Clamp a rubber wiper blade evenly along the lip of a sheet-metal washing hood. That is this part's whole job, 100 times a year.

Datum: the middle of the blade's length, on its screw line.

- The blade is 1,100 mm long, 64 mm wide and 3 mm thick. Its screw line runs 6 mm from the rear edge.
- The lip is 1.5 mm sheet and lies on the blade's outer side. This part goes on the inner side.
- Seven M4 × 10 screws come from outside through lip and blade, 175 mm apart, the middle one on the datum. On the lower blade one end screw is 12 mm long, as it also passes a 1.5 mm band.
- A rotating brush passes 13.5 mm from the blade's inner face.
- Worn blades are changed on site, from outside the hood.
- Water and detergent.

The rubber would bulge between bare screw heads, so it needs a stiff bar behind it, as long as the blade. Flat bar of 12 × 5 mm in 6061-T6 comes in that section and only has to be sawn to 1,100 mm, drilled and tapped.

The 12 mm width puts the screw line in the middle, with the strip's rear edge flush with the blade's.

Seven M4 holes are tapped through the strip itself, so there are no loose nuts to hold inside the hood when a blade is changed. Behind lip and blade, 10 − 4.5 = 5.5 mm of screw is left, which uses the full 5 mm of thread, about seven turns.

At 5 mm thick the strip leaves 8.5 mm to the brush, and the screw ends stand out by at most 1 mm.

The part in OpenSCAD (millimetres):

```openscad
// Blade strip.

$fn = 96;

BLADE_LENGTH = 1100;
STRIP_T = 5;
STRIP_W = 12;
BLADE_SCREWS = 7;
BLADE_SCREW_PITCH = 175;

eps = 0.01;

// Holes square to the XY plane, through the thickness of the strip.
module holes(diameter, places = [[0, 0]]) {
    for (p = places)
        translate(p)
            cylinder(d = diameter, h = STRIP_T + 2 * eps, center = true);
}

BLADE_SCREW_X = [for (k = [0 : BLADE_SCREWS - 1]) (k - (BLADE_SCREWS - 1) / 2) * BLADE_SCREW_PITCH];

module strip() {
    difference() {
        cube([BLADE_LENGTH, STRIP_W, STRIP_T], center = true);
        holes(4, [for (x = BLADE_SCREW_X) [x, 0, 0]]);
    }
}

strip();
```
